- Trim round the lens of a toy drone's camera. It centres the lens in the housing and shields the edge of its glass.
- Datum: lens axis, at the housing's foremost point. Forward is positive.
- Lens barrel: 7.0 mm across up to a shoulder at +0.5 mm, then 6.0 mm across up to +1.2 mm.
- The housing is split level with the axis. Its front wall is 0.75 mm thick, with a 12.2 mm hole, and curves back by 0.8 mm at 7 mm to either side.
- Behind the wall, beside the hole, ribs above and below the axis leave a gap 3.3 mm high on each side.
- The ring must not turn, or fall out forward.
- It is in plain view, and gets fingerprints and light knocks.
- 120,000 a year.

Since the ring is the most visible trim on the camera, I mould it in ABS, which gives a clean surface and holds its size. It is 12 mm across, which leaves 0.1 mm all round in the housing's hole.

The bore is 7.2 mm and slides over the barrel from the front, helped by a wider mouth at the back. It ends in a lip with a 6.2 mm opening, which rests on the barrel's shoulder. The lip's face lies at +1.4 mm, just 0.2 mm ahead of the glass. That protects the edge when the camera is laid face down, and is too little to shade the picture. The outside slopes in toward the lip.

Two ears at the back, 3 mm high and 1.2 mm thick, reach 7.1 mm from the axis. They are trapped behind the front wall when the halves close, and the ribs stop them from turning. So the ring needs neither screw nor glue. It is gated at an ear, where the mark is hidden.

The part in CadQuery (millimetres):

```python
"""Lens ring. The lens axis is z, forward is +z and up is +y. z = 0 is the ring's back, at -3 mm from the brief's datum."""

import cadquery as cq

BASE = (True, True, False)
RING_D, BARREL_D, GLASS_D = 12, 7, 6.2
RING_EAR = (2.2, 3, 1.2)


def both(x, y):
    return [(x, y), (-x, y)]


seat = BARREL_D / 2 + 0.1
bezel = (
    cq.Workplane("XZ")
    .polyline([(seat + 0.4, 0), (RING_D / 2, 0), (RING_D / 2 - 0.05, 3.1), (GLASS_D / 2 + 0.8, 4.4), (GLASS_D / 2, 4.4),
               (GLASS_D / 2, 3.5), (seat, 3.5), (seat, 0.8)])
    .close()
    .revolve(360, (0, 0), (0, 1))
)
ears = cq.Workplane("XY").pushPoints(both(RING_D / 2, 0)).box(*RING_EAR, centered=BASE)  # ears behind the housing's wall
bezel = bezel.union(ears)

result = bezel
```
